The tow arm of a sonar fish joins a bracket at its foot to a cable head at its top, and passes 6.6 kN in service and 20 kN in a snag, in salt water. Measured up from the foot's 17 mm pin, the bracket is 24 mm wide, with a flat top at 19 mm and a front face 52 mm from the pin that stops the arm at 82 degrees forward; the head's 27.9 mm stem fills the arm from 320 to its shoulder at 380, and two opposed M10 x 1 shear screws must enter it at 362. Inside, a connector holder of 25.5 mm is centred at 150 and fixed by an M5 screw from the left, and a 23 mm socket between 230 and 296 has to be visible from the front. Twelve are needed a year.

Hollow bar of 316 is stocked at 45 mm outside with a 20 mm bore, which leaves metal to clean up on both. It is sawn, turned to 42 mm, drilled out from both ends to 26 mm for the connector and its holder, bored to 28 mm for the head's stem, and milled.

- **Foot:** a 24.4 mm slot straddles the bracket with 0.2 mm a side. Its root is 52 mm above the pin and lands on the bracket's front face as the stop. At the pin hole the two tines keep 142 mm², so a snag gives 20,000 / 142 = 140 MPa, against 205 MPa yield.
- **Top:** the shear screws' threads leave 13 mm of tube above them. With a 7 mm wall, that shears at 20,000 / (4 × 13 × 7) = 55 MPa, so the screws part first.
- **Windows:** the upper one, 20 x 64 mm, shows the socket. A second, 52 mm long, opens the front lower down.
- **Holder:** a single M5 hole at 150 mm takes its screw.

The model, in FreeCAD:

```python
"""Arm tube. Its slotted foot straddles the bracket; the slot's root is the stop both ways."""

import FreeCAD as App
import Part
from FreeCAD import Vector

PLATE_T = 6
ARM_PIN_D = 17
ARM_R, ARM_WALL, ARM_TUBE_L, ARM_L = 21, 8, 380, 412
ARM_BORE_R = ARM_R - ARM_WALL
ARM_SEAM, ARM_SEAM_W, ARM_SEAM_DEPTH = 315, 2, 0.5
LUG_GAP = 10
BUSH_FLANGE = 1
FORK_GAP, FORK_ROOT, FORK_R = LUG_GAP + 2 * (PLATE_T + BUSH_FLANGE) + 0.4, 52, 18
ARM_WINDOWS, ARM_WINDOW_W, ARM_WINDOW_R, KEEPER_Z = [(95, 52), (265, 64)], 20, 6, 150
STEM_R = 14
STEM_END = -92
ARM_START = -FORK_R - 1  # spare length, trimmed off when the foot is rounded
ARM_BORE = [(ARM_START, ARM_BORE_R), (ARM_L + STEM_END - 2, ARM_BORE_R), (ARM_L + STEM_END - 1, STEM_R), (ARM_TUBE_L - 0.5, STEM_R), (ARM_TUBE_L, STEM_R + 0.5)]
SHEAR_Z = -50
SHEAR_THREAD = 10

Y = Vector(0, 1, 0)


def round_part(outside, bore):
    points = [Vector(r, 0, z) for z, r in outside + bore[::-1]]
    section = Part.Face(Part.makePolygon(points + points[:1]))
    return section.revolve(Vector(0, 0, 0), Vector(0, 0, 1), 360)


def sleeve(d, length, bore, start):
    ends = (start, start + length)
    return round_part([(z, d / 2) for z in ends], [(z, bore / 2) for z in ends])


def across(r, y, length, z):
    """A cylinder along +y, starting at y."""
    return Part.makeCylinder(r, length, Vector(0, y, z), Y)


arm = round_part([(ARM_START, ARM_R), (ARM_TUBE_L, ARM_R)], ARM_BORE)
arm = arm.cut(sleeve(3 * ARM_R, ARM_SEAM_W, 2 * (ARM_R - ARM_SEAM_DEPTH), ARM_SEAM - ARM_SEAM_W / 2))

# Rounded foot and its pin hole
foot = Part.makeBox(3 * ARM_R, 4 * ARM_R, 2 * FORK_R, Vector(-1.5 * ARM_R, -2 * ARM_R, -2 * FORK_R))
foot = foot.cut(across(FORK_R, -3 * ARM_R, 6 * ARM_R, 0))
arm = arm.cut(foot)
arm = arm.cut(across(ARM_PIN_D / 2, -2 * ARM_R, 4 * ARM_R, 0))

# Slot
arm = arm.cut(Part.makeBox(3 * ARM_R, FORK_GAP, 2 * FORK_ROOT, Vector(-1.5 * ARM_R, -FORK_GAP / 2, -FORK_ROOT)))

# Windows, on the -x side only
for z, length in ARM_WINDOWS:
    window = Part.makeBox(2 * ARM_R, ARM_WINDOW_W, length, Vector(-2 * ARM_R, -ARM_WINDOW_W / 2, z - length / 2))
    corners = [e for e in window.Edges if e.BoundBox.XLength > ARM_R]
    arm = arm.cut(window.makeFillet(ARM_WINDOW_R, corners))

# Keeper hole through the -y wall, shear screw hole through both walls
arm = arm.cut(across(2.5, -ARM_R - 1, ARM_WALL + 2, KEEPER_Z))
arm = arm.cut(across(SHEAR_THREAD / 2, -2 * ARM_R, 4 * ARM_R, ARM_L + SHEAR_Z))

result = arm
Part.show(result)
```
